Three lithium batteries ride in a tray on the floor of a combat robot, and this piece keeps them from knocking against the tray, the frame and each other. One is needed a year.

Measure x to the left from the robot's middle and u forward from the rear axle. The tray's inside is L-shaped: u 4.5 to 101.5 for x −17 to 92, and u 56.5 to 101.5 for x −92 to −17. Above a mat on its floor, the tray's walls are 19.6 mm high. At x −92 and 92 it has no walls; the frame's side rails stand there, 0.5 mm further out.

The packs are 35 mm high with 3 mm corners. Two measure 103 × 44 mm (x by u), centred at x 37.5, u 29.5 and 76.5. The third measures 72 × 39 mm, at x −53, u 79. Straps hold them down. Packs vary by up to 2 mm and may swell in use; they must still go in by hand.

Packs that vary by 2 mm and swell rule out a rigid nest, so this is one piece of closed-cell foam, which gives way and soaks up nothing. It is laser-cut from sheet and needs no tool.

The outline fills the tray. The three openings match the packs' nominal size and corners, so a pack of the right size sits without play and an oversize one squeezes the foam. That leaves 3 mm of foam round the packs and between neighbours. In the L's inner corner the piece simply follows the tray.

At 20 mm high it comes level with the tray's walls, within half a millimetre, and holds each pack over more than half of its height. The upper 15 mm stay free, so a hand can grip the packs and lift them out.

CAD program (build123d, mm):

```python
"""Pack buffer. Closed-cell foam: it pads the packs, and gives way to one that is 2 oversize or swollen.

x is the robot's left, and y runs backward from the rear axle, so that y = -u. z = 0 is the underside, on the mat.
"""

from build123d import *

FLOOR_FRONT = 250
FOAM = 3
FOAM_H = 20
SPINNER_PACK, SPINNER_PACKS_AT = (103, 44, 35), [(29.5, 37.5), (76.5, 37.5)]
DRIVE_PACK, DRIVE_PACK_AT = (72, 39, 35), (79, -53)


def plan(u, x):
    """A place on the floor plate."""
    return (x, -u)


PACKS = [(SPINNER_PACK, at) for at in SPINNER_PACKS_AT] + [(DRIVE_PACK, DRIVE_PACK_AT)]
PACK_CORNER = 3


def round_packs(margin):
    """The packs' plan with a margin round it, as far as the foam reaches toward the rails."""
    reach = SPINNER_PACKS_AT[0][1] + SPINNER_PACK[0] / 2 + FOAM
    with BuildSketch() as shape:
        for size, at in PACKS:
            with Locations(plan(*at)):
                Rectangle(size[0] + 2 * margin, size[1] + 2 * margin)
        Rectangle(2 * reach, 2 * FLOOR_FRONT, mode=Mode.INTERSECT)
    return shape.sketch


def buffer_blank():
    with BuildSketch() as blank:
        add(round_packs(FOAM))
        for size, at in PACKS:
            with Locations(plan(*at)):
                RectangleRounded(*size[:2], PACK_CORNER, mode=Mode.SUBTRACT)
    return blank.sketch


with BuildPart() as part:
    extrude(buffer_blank(), FOAM_H)

result = part.part
```
